Please design the plug that closes the outer end of a drone's hollow arm, where the motor's wires pass into the motor pod.

The arm is a carbon tube of 36 mm bore. Its end butts on the flat wall of the pod, which has a 14 mm hole centred 3 mm below the tube's axis. A notch for the pod's dowel, 3.1 mm wide, runs 7 mm in from that end through the underside of the tube. Two power wires of 4.6 mm and two thin signal wires go through, and sealant is run round them afterwards. The same sealant beds the plug on the pod's wall.

The plug keeps water that has entered the arm out of the pod's electronics, and holds the wires off the edge of the hole. It carries no load but the tug of the wires. The rotor shakes it at about 48 Hz, and it must stand spray chemicals. We use 1,600 a year.

A plug that fills a round bore and guides a few wires can be a plain disc, as long as it is soft and a little too big. I make it 36.9 mm across for the 36 mm bore, so it holds itself in while the sealant sets. Its rim alone does not keep the water out: the dowel's notch reaches 1 mm past the disc, at the bottom of the tube, where water lies. What seals is the sealant between the disc's flat face and the pod's wall, so that bead must run unbroken round the 14 mm hole.

The two power wires measure 9.2 mm side by side. A 10 mm hole takes them, with the signal wires in the gaps beside them. It sits 3 mm below the middle, in line with the pod's hole, and is 2 mm smaller all round. The wires therefore touch rubber and not the metal edge.

The disc is 6 mm thick, enough to stand square in the tube. It is EPDM, for water and farm chemicals. With both faces flat and the hole straight through, it can be punched from sheet with a steel-rule die, which costs far less than a mould.

CAD program (OpenSCAD, mm):

```openscad
// Loom grommet. z runs along the arm and y points up, so LOOM_HOLE_Z, the hole's height on the craft, is set along y.

$fn = 96;

TUBE_BORE = 36;
PLUG_T = 6;  // rubber plug in the tube's end
PLUG_BORE = 10;
RUBBER_GRIP = 0.9;
LOOM_HOLE_Z = -3;
eps = 0.01;

difference() {
    cylinder(d = TUBE_BORE + RUBBER_GRIP, h = PLUG_T);
    translate([0, LOOM_HOLE_Z, -eps])
        cylinder(d = PLUG_BORE, h = PLUG_T + 2 * eps);
}
```
